The electronics of an underwater vehicle need a carrier above the batteries, in a 139 mm bore. Zero is its centre, y runs aft. Two rails, 612 mm long between end discs, have tops 12 mm above the bore's axis and M3 threads at x ±62, y ±75 and ±280. Battery straps come to 3.8 mm below the rail tops. Three battery leads rise through each gap at y ±107, 47 mm long, and a leak probe's lead through the forward one, at x −38.

Cards, with their M3 patterns:
- power, at 0, 0: 81 × 165, plus x ±40.5 at mid-length
- PC/104, at 0, −239
- sonar, at 0, 155: 62 × 36
- motor controller, at 24, 229: 32 × 42
- radio, at −26, 217: holes at (±13, −19) and (0, 8) from there

A switch bracket needs M3 at x ±7, y −156. Looms run along both sides and aft. Cards weigh about 0.5 kg, jerked at 3 g. 30 a year.

The load is only 0.5 × 3 × 9.81 = 15 N, so 2 mm of 5052-H32 sheet on eight screws is ample. It stays flat and is cut by laser. Its slots are then deburred, as leads and cable ties pass through them.

It measures 133 × 610 mm. Its upper edges lie √(66.5² + 14²) = 68 mm from the bore's axis, which leaves 1.5 mm, and each end clears its disc by 1 mm.

There is little room underneath for loose nuts. The 21 card holes and the two for the bracket are therefore 4.2 mm, for standoffs and nuts that are pressed into the sheet. Two slots of 84 × 34 mm pass the battery leads and the probe's. Fifteen pairs of small slots leave bridges 4.5 mm wide, so that cable ties hold the looms without further parts.

The part in build123d (millimetres):

```python
"""Deck."""

from collections import namedtuple
from build123d import *

Card = namedtuple("Card", "x y width length holes sockets", defaults=({},))
Socket = namedtuple("Socket", "plug width height x y facing")  # facing 0 is aft, 90 starboard
CLEAR = {2: 2.4, 2.5: 2.9, 3: 3.4, 4: 4.5, 5: 5.5}
SIDES = (-1, 1)


def corners(x, y):
    return [(a * x, b * y) for a in SIDES for b in SIDES]


Y_MAIN = 1100
Y_AFT = 1800
MAIN_L = Y_AFT - Y_MAIN
SPIGOT_L = 35
Y_SWITCH = 1250
DISC_T = 8
CHASSIS_PLAY = 2  # play before the forward end disc, so that the hull alone bears the sea's end load
Y_CHASSIS, CHASSIS_L = (Y_MAIN + Y_AFT + CHASSIS_PLAY) / 2, MAIN_L - 2 * SPIGOT_L - 2 * DISC_T - CHASSIS_PLAY
RAIL_X = 62
DECK_SCREWS_Y = (-280, -75, 75, 280)
PACK_PITCH = 214
TRAY_L = CHASSIS_L - 2
CLINCH_HOLE = 4.2
SHEET_T = 2
DECK_W = 133
LEAD_SLOT, TIE_SLOT, TIE_SPAN = (84, 34), (6, 2.5), 7
POWER_BOARD = Card(0, Y_CHASSIS, 90, 174, [*corners(40.5, 82.5), (-40.5, 0), (40.5, 0)])
PC104_W, PC104_L, PC104_HOLES = 90.17, 95.89, [(5.08, 5.08), (85.09, 5.08), (8.89, 90.81), (82.55, 90.81)]  # the PC/104 standard; holes from the card's corner
MAIN_COMPUTER = Card(0, 1212, PC104_W, PC104_L, [(x - PC104_W / 2, y - PC104_L / 2) for x, y in PC104_HOLES], {
    "power": Socket("JST XH 4", 12.3, 5.7, 26, 48, 0), "aft": Socket("JST GH 7", 10, 4.2, -25, 48, 0), "radio": Socket("JST GH 5", 7.5, 4.2, -45, 28, 90),
    "net": Socket("JST GH 4", 6.2, 4.2, -14, -48, 180), "serial": Socket("JST GH 3", 5, 4.2, -28, -48, 180)})
SONAR_CARD = Card(0, 1606, 70, 44, corners(31, 18), {
    "link": Socket("JST GH 4", 6.2, 4.2, -35, 0, 90), "starboard": Socket("JST GH 2", 3.7, 4.2, -7, 22, 0), "port": Socket("JST GH 3", 5, 4.2, 3, 22, 0)})
MOTOR_CONTROLLER = Card(24, 1680, 40, 50, [(-16, -21), (16, 21), (16, -21), (-16, 21)], {
    "supply": Socket("XT30", 10.2, 5.2, 5, -25, 180), "link": Socket("JST GH 3", 5, 4.2, -7, -25, 180),
    "phases": Socket("MR30", 11.7, 5.5, 5, 25, 0), "hall": Socket("JST GH 5", 7.5, 4.2, -7.5, 25, 0)})
RADIO_CARD = Card(-26, 1668, 34, 46, [(-13, -19), (13, -19), (0, 8)], {
    "link": Socket("JST GH 4", 6.2, 4.2, -17, -4, 90), "net": Socket("JST GH 5", 7.5, 4.2, -17, 8, 90),
    "gps": Socket("SMA", 6.35, 8, -7, 25, 0), "wlan": Socket("SMA", 6.35, 8, 8, 25, 0)})
DECK_CARDS = [POWER_BOARD, MAIN_COMPUTER, SONAR_CARD, MOTOR_CONTROLLER, RADIO_CARD]
LANE_X = 52
DECK_TIES = {**{f"p{k}": (LANE_X, y) for k, y in enumerate((1170, 1315, 1380, 1560, 1700))},  # power runs to port, signals to starboard
             **{f"s{k}": (-LANE_X, y) for k, y in enumerate((1315, 1440, 1560, 1625, 1700), 1)},
             "drive": (22, 1745), "gps": (-30, 1745), "wlan": (-16, 1745), "starboard": (-2, 1745), "port": (4, 1725)}
REED_BACK = 30
REED_FOOT_SCREWS = [(-7, REED_BACK + 15), (7, REED_BACK + 15)]


def card_holes(cards):
    return [(card.x + x, card.y + y) for card in cards for x, y in card.holes]


def tie_slots(ties):
    return [(x + s * TIE_SPAN / 2, y) for x, y in ties.values() for s in SIDES]


DECK_CLINCHES = [(x, Y_SWITCH + y) for x, y in REED_FOOT_SCREWS]


def pierce(spots, d, plane=Plane.XY, depth=None):
    with Locations(*[plane.location * Pos(x, y) for x, y in spots]):
        Hole(d / 2, depth)


def cut_slots(spots, size, z, rotation=0):
    with BuildSketch(Plane.XY.offset(z)) as slots:
        with Locations(*spots):
            SlotOverall(*size, rotation=rotation)
    extrude(slots.sketch, 3, both=True, mode=Mode.SUBTRACT)


with BuildPart() as part:
    with BuildSketch():
        RectangleRounded(DECK_W, TRAY_L, 3)
        with GridLocations(1, PACK_PITCH, 1, 2):
            SlotOverall(*LEAD_SLOT, mode=Mode.SUBTRACT)
        with Locations(*[(s * RAIL_X, y) for s in SIDES for y in DECK_SCREWS_Y]):
            Circle(CLEAR[3] / 2, mode=Mode.SUBTRACT)
    extrude(amount=SHEET_T)
    pierce([(x, y - Y_CHASSIS) for x, y in card_holes(DECK_CARDS) + DECK_CLINCHES], CLINCH_HOLE)
    cut_slots([(x, y - Y_CHASSIS) for x, y in tie_slots(DECK_TIES)], TIE_SLOT, 0, 90)

result = part.part
```
